- Holds a mopping robot's water: 300 ml together with its lid, if the room allows.
- Datum: robot centre, on the floor; x rearward, y sideways, z up.
- Room: x 89 to 162.3; y within ±70.5, where dust ducts begin; z from the chassis floor at 24 to the lid's joint at 70.7.
- Two mop drives stand inside it. Below z 51.4 they leave 61 mm free about the centre line. Above that, only their towers remain: 23 mm diameter, at x 97, y ±56, up to z 69.8.
- Filling: a valve with an 8 mm neck at x 152, y 0, through the floor.
- Outlet: 2 mm bore hose to a pump, on the left near the bottom, at x 153.
- The lid is welded on.
- Electronics nearby: no leaks. Tap water with cleaner.
- 30,000 a year.

The free room is narrow below and wide above, so the tank has that shape. A sump 61 mm wide at its rim goes down between the drives. From z 51.6 the tank spreads over them to 137 mm, with its front corners cut away round the towers by about 2.5 mm.

The sump holds some 110 ml and the wide part 136 ml. With the space under the lid that makes about 265 ml, short of the 300 ml wanted; the drives take the rest.

ABS moulds in 1.6 mm walls and welds well to a lid of the same material. Everything narrows downward, so the core lifts out in one piece, and only the hose spigot needs a slide. The spigot is 3.2 mm thick, to grip the hose, and sits just above the floor, leaving about 7 ml behind. The valve's neck presses into a 7.6 mm hole.

CAD program (build123d, mm):

```python
"""Tank."""

from functools import cache
from build123d import *

CUT = Mode.SUBTRACT
DRAFT, LEAST_DRAFT = 1, 0.6
REAR_TOP = 24
TANK_OUTLINE = [(89.5, 42), (111, 42), (111, 68.5), (150, 68.5), (162, 36)]
TANK_SUMP_Y = 30.5
TANK_STEP = 51.6
TANK_TOP = 70.7
TANK_WALL = 1.6
SPIGOT = (153, 28)
REFILL = (152, 0)


def outline(points, r=0):
    with BuildSketch() as sketch:
        Polygon(*points, align=None)
        if r:
            fillet(sketch.vertices(), r)
    face = sketch.face()
    return face if face.normal_at().Z > 0 else -face


def rect(x0, x1, y0, y1, r=0):
    return outline([(x0, y0), (x1, y0), (x1, y1), (x0, y1)], r)


def disc(d, at=(0, 0)):
    return Face(Wire.make_circle(d / 2, Plane((*at, 0))))


def tapered(face, z0, z1, draft=DRAFT):
    """The face drawn from z0 to z1, getting smaller toward z1."""
    solid = Solid.extrude(face, (0, 0, abs(z1 - z0)))
    if draft:
        solid = solid.draft([f for f in solid.faces() if abs(f.normal_at().Z) < 0.5], Plane.XY, draft)
    return Pos(0, 0, z0) * (solid if z1 > z0 else solid.mirror(Plane.XY))


def rod(d, z0, z1, at=(0, 0), draft=0):
    return tapered(disc(d, at), z0, z1, draft)


def inset(face, by):
    return Face(face.outer_wire().offset_2d(-by, Kind.INTERSECTION)) if by else face


LEFTWARD = Plane.XZ


def tank_plan(less=0):
    return inset(outline([(x, -y) for x, y in TANK_OUTLINE] + TANK_OUTLINE[::-1], 5), less)


def tank_body(less):
    sump = rect(TANK_OUTLINE[0][0] + less, TANK_OUTLINE[-1][0] - less, less - TANK_SUMP_Y, TANK_SUMP_Y - less, 5 - less)
    return tapered(tank_plan(less), TANK_TOP, TANK_STEP + less, LEAST_DRAFT) + tapered(sump, TANK_TOP, REAR_TOP + less, LEAST_DRAFT)


@cache
def make_tank():
    with BuildPart() as tank:
        add([tank_body(0), LEFTWARD.location * rod(3.2, TANK_SUMP_Y - 1.5, TANK_SUMP_Y + 5, SPIGOT, DRAFT)])
        add([tank_body(TANK_WALL), LEFTWARD.location * rod(1.2, TANK_SUMP_Y - 4, TANK_SUMP_Y + 5, SPIGOT), rod(7.6, REAR_TOP, REAR_TOP + TANK_WALL, REFILL)], mode=CUT)
    return tank.part


result = make_tank()
```
